The dark face of a window cleaning robot needs a panel that also carries its button electronics and loudspeaker. Measure x along the robot from its centre and depth from the panel's front.

It drops into a recess 2.4 mm deep with round ends of 35.4 mm radius about x = -63 and 52; the recess's ledge reaches in to a radius of 32 mm, and four ears 8.8 mm across widen it, centred at x = -56 and 56, 30.6 mm to either side of the centreline. A 17.5 mm button moves through it on the centreline at x = 58.8, with a 20.1 mm flange behind. The loudspeaker sits at the centre: flange 20 mm across and 1 mm thick, front at depth 3, and its sound must get out. A board 37 x 26 x 1.2 mm lies with its near face at depth 7.6; its 2.4 mm holes are on the centreline at x = 44.3 and 73.3. Three props stand at depth 2.9, 15.8 mm from the centre, at 90°, 200° and 340° from +x. Expect 5 N on the button and a 40 N hand anywhere. Yearly need: 50,000.

A flat ABS moulding, 185.6 x 70.6 x 2.4 mm, fills the recess with 0.1 mm of gap and is glued to the ledge. The sprue goes on the back, since an edge gate would show in that seam.

The button's hole is 17.9 mm, 0.2 mm clear all round, and the panel's back stops the flange. Nineteen small holes, 1.6 to 1.0 mm, let the sound out inside a 12.8 mm circle. Behind them a ring locates the loudspeaker's flange for gluing.

Two bosses, 4.8 mm across, reach down to the board. Their holes take 2.2 mm thread-forming screws and stop 1.7 mm below the front, so a face of solid plastic stays over them. Three cross ribs, 1 mm wide and 1.2 mm deep, stiffen the plate away from the props. Near the centre a hand bends it only 0.5 mm before the props carry it.

The model, in build123d:

```python
"""Face panel. Z points out of the face and the panel's front lies at z = 82, so a depth is 82 - z."""

import math
from build123d import *

FACE_Z = 82
RIB_DRAFT = 0.6
FACE_X0 = -63
FACE_X1 = 52
PANEL_R = 35.3
PANEL_T = 2.4
LEDGE_R = 32
PANEL_RIBS = (-62, -40, 38)
PANEL_Z = FACE_Z - PANEL_T
PANEL_SPRUE, SPRUE_D = (-20, 0, 74.2), 2.6  # where the sprue is clipped off, behind the panel
BUTTON_X = 58.8
BUTTON_D = 17.5
GRILLE = [(0, 1, 1.6), (3, 6, 1.3), (5.9, 12, 1)]  # radius, holes, diameter
KEY_PILOT_Z = PANEL_Z + 0.7
SMALL_PILOT = 1.7
SMALL_BOSS = 4.8
KEY_Z = 73.2
KEY_T = 1.2
KEY_SCREW = 14.5
SPEAKER_D = 20
SPEAKER_Z = PANEL_Z - 0.6


def slope(degrees):
    return math.tan(math.radians(degrees))


def pin(at, d, z0, z1, draft=RIB_DRAFT):
    """A boss or core pin, d across at z0, that narrows toward z1."""
    plane, length = Plane((*at, z0), x_dir=(1, 0, 0), z_dir=(0, 0, math.copysign(1, z1 - z0))), abs(z1 - z0)
    return Solid.make_cone(d / 2, d / 2 - length * slope(draft), length, plane) if draft else Solid.make_cylinder(d / 2, length, plane)


def pilot(at, d, z0, z1):
    """A cored hole from z0 to z1, d across at half its depth."""
    return pin(at, d + abs(z1 - z0) * slope(RIB_DRAFT), z0, z1)


def rib(x0, x1, y0, y1, z0, z1, draft=RIB_DRAFT):
    """A rib or pocket with these sides at z0, that narrows toward z1."""
    (x0, x1), (y0, y1), lean = sorted((x0, x1)), sorted((y0, y1)), abs(z1 - z0) * slope(draft)
    return Solid.make_loft([Wire.make_polygon([(x0 + k, y0 + k, z), (x1 - k, y0 + k, z), (x1 - k, y1 - k, z), (x0 + k, y1 - k, z)]) for k, z in ((0, z0), (lean, z1))], ruled=True)


def half_section(*points):
    """A half section of (radius, z) corners, to be revolved about Z; a third number rounds a corner."""
    face = Face(Wire.make_polygon([(r, 0, z) for r, z, *_ in points]))
    for r, z, rounding in (point for point in points if len(point) == 3):
        face = face.fillet_2d(rounding, [face.vertices().sort_by_distance((r, 0, z))[0]])
    return face


KEY_HOLES = [(BUTTON_X - KEY_SCREW, 0), (BUTTON_X + KEY_SCREW, 0)]

back = PANEL_Z
with BuildPart() as panel:
    with BuildSketch(Plane.XY.offset(back)):
        with Locations(((FACE_X0 + FACE_X1) / 2, 0)):
            SlotCenterToCenter(FACE_X1 - FACE_X0, 2 * PANEL_R)
        with Locations((BUTTON_X, 0)):
            Circle(BUTTON_D / 2 + 0.2, mode=Mode.SUBTRACT)
        for radius, holes, d in GRILLE:
            with PolarLocations(radius, holes, 90):
                Circle(d / 2, mode=Mode.SUBTRACT)
    extrude(amount=PANEL_T)
    r = SPEAKER_D / 2
    revolve(half_section((r - 1.6, back), (r - 1.6, SPEAKER_Z), (r + 0.1, SPEAKER_Z), (r + 0.3, SPEAKER_Z - 1), (r + 1.2, SPEAKER_Z - 1), (r + 1.3, back)), Axis.Z)  # speaker seat
    add([pin(at, SMALL_BOSS, back, KEY_Z + KEY_T) for at in KEY_HOLES])
    add([pilot(at, SMALL_PILOT, KEY_Z + KEY_T, KEY_PILOT_Z) for at in KEY_HOLES], mode=Mode.SUBTRACT)
    add([rib(x - 0.5, x + 0.5, -LEDGE_R + 1, LEDGE_R - 1, back, back - 1.2) for x in PANEL_RIBS])
    add(pin(PANEL_SPRUE[:2], SPRUE_D, back, PANEL_SPRUE[2]))

result = panel.part
```
